Upper case of a school robot's controller; pupils should see the circuit. x, y from the middle, front −y; heights from the 58 mm wide floor plate it stands on.

- Board: 54 mm square, top at 6.1, held by 2.2 mm screws from below at (±13.5, −23.8), (±18, 23.8), tips at 11.4.
- Six pin headers at x = ±21.3, y = −23.8, −17, −3.8, tops at 8.6, pins up to 14.4. Plugs 7.6 mm wide with a 0.8 mm key on the outer side, which starts 4 mm above the plug's tip, must enter one way only.
- Programming socket 17 × 11 at (0, −20.9), top 19.7, open upward.
- Infrared receiver at (0, 24.2), top 16.6.
- Push switches at (±11, 22), tops 8.6, worked from outside.
- Lamps at (0, 9.3); a buzzer and warm transistors inside.
- Battery socket, 5.9 wide, through the −x wall at y = 9.2, top 4.9. Switch lever through the rear at x = −8.8, height 2.7, travel 2.
- 10,000 a year.

Clear polycarbonate shows the circuit, lets infrared through and is tough enough for built-in springs. The cover is moulded in a polished tool, with 1.5 mm walls and 1.5 degrees of draft.

Each window is 9 mm wide and lies 0.4 mm outward of its header. That leaves room for the plug's key on the outer side and too little on the inner. Skirts lead the plug down to 0.2 mm above the header. The top alone would stop a plug turned round too late: its key would land there at 14.3, with the pins already 4.1 mm inside the plug. So a rib 1.5 mm thick runs along the inner edge of each window, up to a height of 18.6; the key lands on it and stops the plug 0.2 mm above the pins.

The two keys are cut from the top as paddles on necks 7.5 mm long. Their plungers hang 0.4 mm above the switches, so no separate buttons are needed.

An open tower, 20 mm high, surrounds the programming socket. A closed hood covers the receiver. Four bosses press the board down and take the screws for 5.3 mm.

Two slots vent heat and sound, and a third lies over the lamps. The battery socket and lever pass through notches in the rim, which the core forms without slides.

The part in FreeCAD (millimetres):

```python
"""Controller cover."""

import FreeCAD as App
import Part
from FreeCAD import Vector
from math import cos, radians, sin, tan

TAPPER_PILOT = 1.8
DRAFT = 1
CORE_DRAFT = 0.6
COVE = 0.3
SHUT_DRAFT = 4  # edges of the rim's notches, where one half of the mould shuts on the other
SIDES = (1, -1)
END_PLAY = 0.1
SHELL_W, SHELL_H, SHELL_R, SHELL_WALL, SHELL_DRAFT, SHELL_EDGE = 58, 14.7, 2.5, 1.5, 1.5, 1.2
BOARD_T = 1.2
BOARD_Z = 4.9
BOARD_TOP = BOARD_Z + BOARD_T
BOARD_HOLES = [(s * x, y) for x, y in ((13.5, -23.8), (18, 23.8)) for s in SIDES]
BOSS_D = 4.5
TOWER_W, TOWER_L, TOWER_H, TOWER_NOTCH, TOWER_FLUTE = 21.6, 16.2, 20, 1.2, (0.3, 2.7)  # at its foot; flutes: deep, long
TOWER_Y = (TOWER_L - SHELL_W) / 2  # its front is the cover's front wall
HEADER_X = 21.3
HEADER_YS = (-23.8, -17, -3.8)
PORT_W, PORT_L, PORT_R, SKIRT_T, SKIRT_H = 9, 5.6, 0.5, 1.5, 4.4  # a skirted window over each header
PORT_X = HEADER_X + 0.4  # the windows lie off their pins, so a plug's key enters one way round only
STOP_T, STOP_H = 1.5, 18.6  # a rib at each window's inner edge; its top holds a turned plug 0.2 above the pins
SINK_X, SINK_OUT, SINK_YS, SINK_CORNER, SINK_DEPTH = 12.4, 26.8, (-8.6, 1), (5.6, 3.4), 0.4  # the sunken field round each rear port
BANK_X, BANK_Y, BANK_L = 11, -20.2, 14  # the sunken field round the front ports
STEPS, STEP_X, STEP_W, STEP_L, STEP_PITCH, STEP_DEPTH = 4, 13.5, 4, 2.8, 3.5, 0.4  # small fields in it, one beside each row of pins
FIELDS, KEY_FIELD, FIELD_DEPTH = [(-2.5, 8.4, 7.6), (2.5, 4.6, 2.6)], (3.4, 4.4), 0.3  # shallow fields between the vents (middle, width, length) and at each key's root
EYE_Y, EYE_W, EYE_L, EYE_H, EYE_WALL = 23.2, 8, 8, 18.6, 1.1
CHANNEL_W, CHANNEL_YS = 7.6, (7.6, 18.6)  # the shallow channel from the lamps' slot to the receiver's hood
KEY_X, KEY_Y, KEY_ROOT, KEY_FRONT, KEY_END, KEY_W, KEY_NECK, KEY_GAP = 11, 22, 9.5, 17, 25.2, 6, 4.4, 1
KNOB_D, KNOB_H, KNOB_FLUTES, KNOB_FLUTE_D = 5.4, 2, 8, 0.9
TACT_H = 2.5
PLUNGER_GAP = 0.4
PLUNGER_RIB_T, PLUNGER_RIB_TOP, PLUNGER_RIB_TIP = 1.1, 5, 3  # two crossed ribs: thick, and across at each end
VENT_X, VENT_Y, WELL_W, WELL_L, WELL_DEPTH, VENT_SLOT = 8.3, -0.8, 5, 12.6, 0.4, (1.6, 7.4)
SLIDE_X = -8.8
SLIDE_BODY = (8.6, 4.4, 4.4)
LEVER_W = 1.5
SLIDE_THROW = 2
LAMP_Y, LAMP_SLOT, SIDE_RIB_Y, SIDE_RIB, SIDE_RIB_FOOT = 9.3, (6, 1.4), 13.5, (4, 1.4), 2
SOCKET_W = 5.9
SOCKET_Y = 9.2


def edges_at(shape, z):
    """The edges that lie flat at the height z."""
    return [e for e in shape.Edges if all(abs(v.Z - z) < 0.01 for v in e.Vertexes)]


def lean(height, angle):
    """How far a drafted wall moves over its height."""
    return height * tan(radians(angle))


def outline(width, length, x, y, z, radius=0):
    """A level rectangle round (x, y), with rounded corners if it has a radius."""
    w, l = width / 2 - radius, length / 2 - radius
    corners = [Vector(x + w, y + l, z), Vector(x - w, y + l, z), Vector(x - w, y - l, z), Vector(x + w, y - l, z)]
    if not radius:
        return Part.makePolygon(corners + corners[:1])
    arcs = [Part.makeCircle(radius, c, Vector(0, 0, 1), 90 * i, 90 * i + 90) for i, c in enumerate(corners)]
    edges = []
    for arc, following in zip(arcs, arcs[1:] + arcs[:1]):
        edges += [arc, Part.makeLine(arc.Vertexes[-1].Point, following.Vertexes[0].Point)]
    return Part.Wire(edges)


def drafted(width, length, x, y, z, height, angle, radius=0):
    """A block that narrows from its outline at z, upwards or, with a negative height, downwards."""
    inset = lean(abs(height), angle)
    end_radius = radius - inset if radius else 0
    start = outline(width, length, x, y, z, radius)
    end = outline(width - 2 * inset, length - 2 * inset, x, y, z + height, end_radius)
    return Part.makeLoft([start, end], True, True)


def hanging(width, length, depth, x, y, top):
    """A box round (x, y) that hangs down from its top."""
    return Part.makeBox(width, length, depth, Vector(x - width / 2, y - length / 2, top - depth))


PORTS = [(s * PORT_X, y) for s in SIDES for y in HEADER_YS]
CEILING = SHELL_H - SHELL_WALL


def sunken_fields(z, depth, grown):
    """The fields round the rear ports and the front ports, grown all round, as far as the middle of the walls."""
    down = Vector(0, 0, -depth)
    inner, out, front, rear = SINK_X - grown, SINK_OUT + grown, SINK_YS[0] - grown, SINK_YS[1] + grown
    plan = [(inner, front), (out, front), (out, rear), (inner + SINK_CORNER[0], rear), (inner, rear - SINK_CORNER[1]), (inner, front)]
    fields = []
    for s in SIDES:
        fields.append(Part.Face(Part.makePolygon([Vector(s * x, y, z) for x, y in plan])).extrude(down))
        fields.append(hanging(SINK_OUT - BANK_X + 2 * grown, BANK_L + 2 * grown, depth, s * (BANK_X + SINK_OUT) / 2, BANK_Y, z))
    limit = Part.Face(outline(SHELL_W - SHELL_WALL, SHELL_W - SHELL_WALL, 0, 0, z, SHELL_R)).extrude(down)
    return Part.makeCompound(fields).common(limit)


def rim_notches():
    """Room in the cover's rim for the battery socket, in the -x wall, and the power switch's lever, at the rear."""
    wall, play = (SHELL_W - SHELL_WALL) / 2, 2 * COVE
    socket_top, lever_top = BOARD_Z + END_PLAY, BOARD_Z - (SLIDE_BODY[1] - LEVER_W) / 2 + COVE
    socket_w = SOCKET_W + play + 2 * lean(socket_top, SHUT_DRAFT)
    lever_w = LEVER_W + SLIDE_THROW + play + 2 * lean(lever_top, SHUT_DRAFT)
    return [
        drafted(3 * SHELL_WALL, socket_w, -wall, SOCKET_Y, 0, socket_top, SHUT_DRAFT),
        drafted(lever_w, 3 * SHELL_WALL, SLIDE_X, wall, 0, lever_top, SHUT_DRAFT),
    ]


def key_blank(key_x, grown):
    """A key, a paddle on a neck, as thick as the cover's top and grown all round but at the root."""
    neck, paddle, front, end = KEY_NECK / 2 + grown, KEY_W / 2 + grown, KEY_FRONT - grown, KEY_END + grown
    half = [(neck, KEY_ROOT), (neck, front), (paddle, front), (paddle, end)]
    points = [Vector(key_x + x, y, CEILING) for x, y in half + [(-x, y) for x, y in half[::-1]]]
    return Part.Face(Part.makePolygon(points + points[:1])).extrude(Vector(0, 0, SHELL_WALL))


keys, plunger_tip = [(s * KEY_X, KEY_Y) for s in SIDES], BOARD_TOP + TACT_H + PLUNGER_GAP
tower_w, tower_l = [size - 2 * lean(TOWER_H, SHELL_DRAFT) for size in (TOWER_W, TOWER_L)]
sink = sunken_fields(SHELL_H, SINK_DEPTH, 0)
under_sink = sunken_fields(CEILING, SINK_DEPTH + STEP_DEPTH / 2, SHELL_EDGE)
key_gaps = [key_blank(x, KEY_GAP).cut(key_blank(x, 0)) for x, _ in keys]

cover = drafted(SHELL_W, SHELL_W, 0, 0, 0, SHELL_H, SHELL_DRAFT, SHELL_R)
cover = cover.makeFillet(SHELL_EDGE, edges_at(cover, SHELL_H))
# The tower round the programming socket, and the hood of the infrared receiver
for y, width, length, foot, top in ((TOWER_Y, TOWER_W, TOWER_L, 0, TOWER_H), (EYE_Y, EYE_W, EYE_L, CEILING, EYE_H)):
    block = drafted(width, length, 0, y, foot, top - foot, SHELL_DRAFT, SHELL_WALL)
    block = block.makeFillet(SHELL_EDGE / 2, edges_at(block, top))
    cover = cover.fuse(block).removeSplitter()
inside = drafted(SHELL_W - 2 * SHELL_WALL, SHELL_W - 2 * SHELL_WALL, 0, 0, 0, CEILING, SHELL_DRAFT, SHELL_R - SHELL_WALL)
cover = cover.cut(inside.makeFillet(COVE, edges_at(inside, CEILING)))
inside = drafted(TOWER_W - 2 * SHELL_WALL, TOWER_L - 2 * SHELL_WALL, 0, TOWER_Y, 0, TOWER_H, SHELL_DRAFT, SHELL_R - SHELL_WALL)
cover = cover.cut(inside)
inside = drafted(EYE_W - 2 * EYE_WALL, EYE_L - 2 * EYE_WALL, 0, EYE_Y, CEILING, EYE_H - SHELL_H, SHELL_DRAFT, EYE_WALL / 2)
cover = cover.cut(inside.makeFillet(COVE, edges_at(inside, EYE_H - SHELL_WALL))).removeSplitter()
slots, flutes = [], []
for i in (-1, 0, 1):
    x, y = i * tower_w / 5, TOWER_Y + i * tower_l / 4
    slots.append(hanging(TOWER_NOTCH, TOWER_L, TOWER_NOTCH / 2, x, TOWER_Y, TOWER_H))
    slots.append(hanging(TOWER_W, TOWER_NOTCH, TOWER_NOTCH / 2, 0, y, TOWER_H))
    # The notches run on down the tower's outside as flutes
    for s in SIDES:
        flutes.append(hanging(TOWER_NOTCH, 2 * TOWER_FLUTE[0], TOWER_FLUTE[1], x, TOWER_Y + s * tower_l / 2, TOWER_H))
        flutes.append(hanging(2 * TOWER_FLUTE[0], TOWER_NOTCH, TOWER_FLUTE[1], s * tower_w / 2, y, TOWER_H))
cover = cover.cut(slots).cut(flutes)
# The top steps down round the ports, and once more in four small fields on each side, beside the front ones
cover = cover.fuse(under_sink).removeSplitter().cut(sink)
step_ys = [BANK_Y + (i - (STEPS - 1) / 2) * STEP_PITCH for i in range(STEPS)]
cover = cover.cut([hanging(STEP_W, STEP_L, STEP_DEPTH, s * STEP_X, y, SHELL_H - SINK_DEPTH) for s in SIDES for y in step_ys])
# Shallow fields between the vents and at the keys' roots, and a channel up to the hood
fields = [hanging(width, length, FIELD_DEPTH, 0, y, SHELL_H) for y, width, length in FIELDS]
fields += [hanging(*KEY_FIELD, FIELD_DEPTH, x, KEY_ROOT, SHELL_H) for x, _ in keys]
fields.append(hanging(CHANNEL_W, CHANNEL_YS[1] - CHANNEL_YS[0], FIELD_DEPTH, 0, sum(CHANNEL_YS) / 2, SHELL_H))
cover = cover.cut(fields).removeSplitter()
# Screw bosses, and a tapered rib on each side wall that holds the board down
boss_h = CEILING - BOARD_TOP
added = [Part.makeCone(BOSS_D / 2, BOSS_D / 2 + lean(boss_h, DRAFT), boss_h, Vector(x, y, BOARD_TOP)) for x, y in BOARD_HOLES]
for side in SIDES:
    ends = []
    for z, reach in ((CEILING, SIDE_RIB[0]), (BOARD_TOP, SIDE_RIB_FOOT)):
        x = side * (SHELL_W - SHELL_WALL - reach) / 2
        ends.append(outline(reach, SIDE_RIB[1] - 2 * lean(CEILING - z, DRAFT), x, SIDE_RIB_Y, z))
    added.append(Part.makeLoft(ends, True, True))
cover = cover.fuse(added).removeSplitter()
pilot_r, pilot_h = TAPPER_PILOT / 2 + lean(boss_h, CORE_DRAFT), boss_h - SINK_DEPTH - STEP_DEPTH
cover = cover.cut([Part.makeCone(pilot_r, pilot_r - lean(pilot_h, CORE_DRAFT), pilot_h, Vector(x, y, BOARD_TOP)) for x, y in BOARD_HOLES])
# Skirted windows over the pin headers; the two front ones on each side share a skirt
skirt_w, skirt_l = PORT_W + 2 * SKIRT_T, PORT_L + 2 * SKIRT_T
skirts = []
for s in SIDES:
    for first, last in ((HEADER_YS[0], HEADER_YS[1]), (HEADER_YS[2], HEADER_YS[2])):
        skirts.append(drafted(skirt_w, skirt_l + last - first, s * PORT_X, (first + last) / 2, CEILING, -SKIRT_H, DRAFT))
cover = cover.fuse(skirts).removeSplitter()
roots = [e for e in cover.Edges if CEILING - SKIRT_H + COVE < e.CenterOfMass.z < CEILING and e.CenterOfMass.y < SINK_YS[1]]
at_walls = [e for e in roots if abs(e.CenterOfMass.x) > PORT_X + PORT_W / 2 and e.BoundBox.ZLength > SKIRT_H / 2]
at_ceiling = [e for e in roots if PORT_X - skirt_w / 2 < abs(e.CenterOfMass.x) < PORT_X - PORT_W / 2 and e.Length > PORT_L]
cover = cover.makeFillet(COVE, at_walls + at_ceiling)
cover = cover.cut([drafted(PORT_W, PORT_L, x, y, SHELL_H, -SKIRT_H - SHELL_WALL, DRAFT, PORT_R) for x, y in PORTS])
# A rib along each window's inner edge, over the skirt, catches the key of a plug turned round
stop_x = PORT_X - (PORT_W + STOP_T) / 2
stops = [drafted(STOP_T, PORT_L, s * stop_x, y, CEILING, STOP_H - CEILING, DRAFT) for s in SIDES for y in HEADER_YS]
cover = cover.fuse(stops).removeSplitter()
# Two keys on springy necks, each with a fluted knob, and a cross-ribbed plunger down to its switch
cover = cover.cut(key_gaps)
added = []
for x, y in keys:
    knob = Part.makeCylinder(KNOB_D / 2, KNOB_H, Vector(x, y, SHELL_H))
    knob = knob.makeFillet(KNOB_H / 3, edges_at(knob, SHELL_H + KNOB_H))
    flutes = []
    for i in range(KNOB_FLUTES):
        angle = radians(360 / KNOB_FLUTES * i)
        at = Vector(x + KNOB_D / 2 * cos(angle), y + KNOB_D / 2 * sin(angle), SHELL_H)
        flutes.append(Part.makeCylinder(KNOB_FLUTE_D / 2, KNOB_H, at))
    added.append(knob.cut(flutes))
    for turn in (0, 90):
        ends = []
        for z, across in ((CEILING, PLUNGER_RIB_TOP), (plunger_tip, PLUNGER_RIB_TIP)):
            thick = PLUNGER_RIB_T - 2 * lean(CEILING - z, CORE_DRAFT)
            width, length = (thick, across) if turn else (across, thick)
            ends.append(outline(width, length, x, y, z))
        added.append(Part.makeLoft(ends, True, True))
cover = cover.fuse(added).removeSplitter()
# Two open vents, each in a well, let out the transistors' warmth and the buzzer's sound; a third slot lies over the lamps
openings = [hanging(*LAMP_SLOT, SHELL_WALL, 0, LAMP_Y, SHELL_H)]
for s in SIDES:
    openings.append(hanging(WELL_W, WELL_L, WELL_DEPTH, s * VENT_X, VENT_Y, SHELL_H))
    openings.append(hanging(*VENT_SLOT, SHELL_WALL, s * VENT_X, VENT_Y, SHELL_H))
cover = cover.cut(openings)
# Notches in the rim
cover = cover.cut(rim_notches())

result = cover.removeSplitter()
Part.show(result)
```
